In each pole of the breaker, a bell crank turns a drive rod's upward pull into the push that closes the contacts. A plate on either side carries its pivot and guides the crosshead. Design that plate.

Measure from the insulating trough's end wall, and up from the contact stem's axis:
- hanger: against the wall, 15 mm thick, 70 mm wide, its straight sides 63 to 85 mm up
- pivot pin: 12 mm, 23 mm from the wall, 45 mm up
- crosshead: 9.8 mm trunnions on the axis, reaching 40 mm either side of the middle, moving from 16 to 30 mm off the wall

Closed, the contact spring pushes 1,190 N toward the wall and the rod pulls 760 N up: at most about 700 N on each plate's pivot. The crosshead is also pressed sideways with 180 N.

The trough is 98 mm wide inside, with a round floor. A copper link carrying 630 A passes between the plates. Expect dew. 9,000 a year.

A flat 5 mm plate is enough: 700 N / (12 × 5) = 12 MPa at the pivot. It is laser-cut from 304, which needs no plating against dew and, not being magnetic, isn't heated by the 630 A beside it as plain steel would be.

The rear edge stands against the trough's end wall over most of its height. The spring's push goes into that wall instead of bending the plate off its hanger. At the top, the plate overlaps the hanger's side by 20 mm for the weld.

The slot is 10 mm wide for the 9.8 mm trunnions. It is open at the front, so that the plates slide over a crosshead already in place. It leaves 3 mm behind the trunnion when open and 5 mm ahead of it when closed.

The lower edge, 15 mm below the axis, clears the trough's curved floor by 13 mm straight down, and by 49 − √(40² + 15²) = 6 mm at the nearest. Welding shifts the plates, so a pair's pivot holes are drilled and reamed in line afterwards. The laser cuts them at 11 mm, as the model shows them, which leaves 0.5 mm all round for that; cut at the finished 12 mm, they would leave none.

The model, in build123d:

```python
"""Guide cheek."""

import math
from functools import cache
from build123d import *

def polar(radius, angle, centre=(0, 0)):
    return (centre[0] + radius * math.cos(math.radians(angle)), centre[1] + radius * math.sin(math.radians(angle)))


def heading(a, b):
    return math.degrees(math.atan2(b[1] - a[1], b[0] - a[0]))


BUSHING_X = 128
TONGUE_T = 14
LAP_SHIM_T = 2
POLE_Z = 145
HANGER_X = BUSHING_X + TONGUE_T / 2 + LAP_SHIM_T
HANGER_T = 15
HANGER_Z = (208, 230)
GUIDE_CHEEK_X, GUIDE_CHEEK_T, TRUNNION_SLOT = 112, 5, 10
CROSSHEAD_X = 136
BELL = (129, 190)
CUT = Mode.SUBTRACT


def holes(d, *points):
    with Locations(*points):
        Circle(d / 2, mode=CUT)


def outline(points, plane=Plane.XY):
    """A closed sketch through (u, v) or (u, v, corner radius)."""
    flat = [p[:2] for p in points]
    if sum(a[0] * b[1] - b[0] * a[1] for a, b in zip(flat, flat[1:] + flat[:1])) < 0:
        flat.reverse()
    with BuildSketch(plane) as sketch:
        Polygon(*flat, align=None)
        for point in points:
            if len(point) == 3:
                fillet(sketch.vertices().sort_by_distance((*point[:2], 0))[0], point[2])
    return sketch.sketch


def arm(a, radius_a, b, radius_b, mode=Mode.ADD):
    """Two round ends and their tangents, in the open sketch."""
    way, flare = heading(a, b), math.degrees(math.acos((radius_a - radius_b) / math.dist(a, b)))
    with BuildSketch() as sketch:
        with BuildLine():
            near = ThreePointArc(*[polar(radius_a, way + t, a) for t in (flare, 180, -flare)])
            far = ThreePointArc(*[polar(radius_b, way + t, b) for t in (-flare, 0, flare)])
            Line(near @ 1, far @ 0)
            Line(far @ 1, near @ 0)
        make_face()
    add(sketch.sketch, mode=mode)


HANGER_BACK = HANGER_X + HANGER_T


@cache
def make_guide_cheek():
    """Carries the bell pivot and bears on the trough's end wall; its slot guides the crosshead, and keeps the forks' side force off the stem.
    The trough's end wall is at x = 152 and the stem's axis at y = 145; y points up."""
    low, top = POLE_Z - 15, HANGER_Z[1] - 2
    with BuildPart() as part:
        with BuildSketch():
            add(outline([(HANGER_BACK, low, 4), (HANGER_BACK, top, 3), (HANGER_X, top, 6), (GUIDE_CHEEK_X, BELL[1] + 10, 12), (GUIDE_CHEEK_X, low, 4)]))
            arm((GUIDE_CHEEK_X - 1, POLE_Z), TRUNNION_SLOT / 2, (CROSSHEAD_X + 3, POLE_Z), TRUNNION_SLOT / 2, CUT)
            holes(11, BELL)  # drilled and reamed to 12 in line with its pair, once welded
        extrude(amount=GUIDE_CHEEK_T)
    return part.part


result = make_guide_cheek()
```
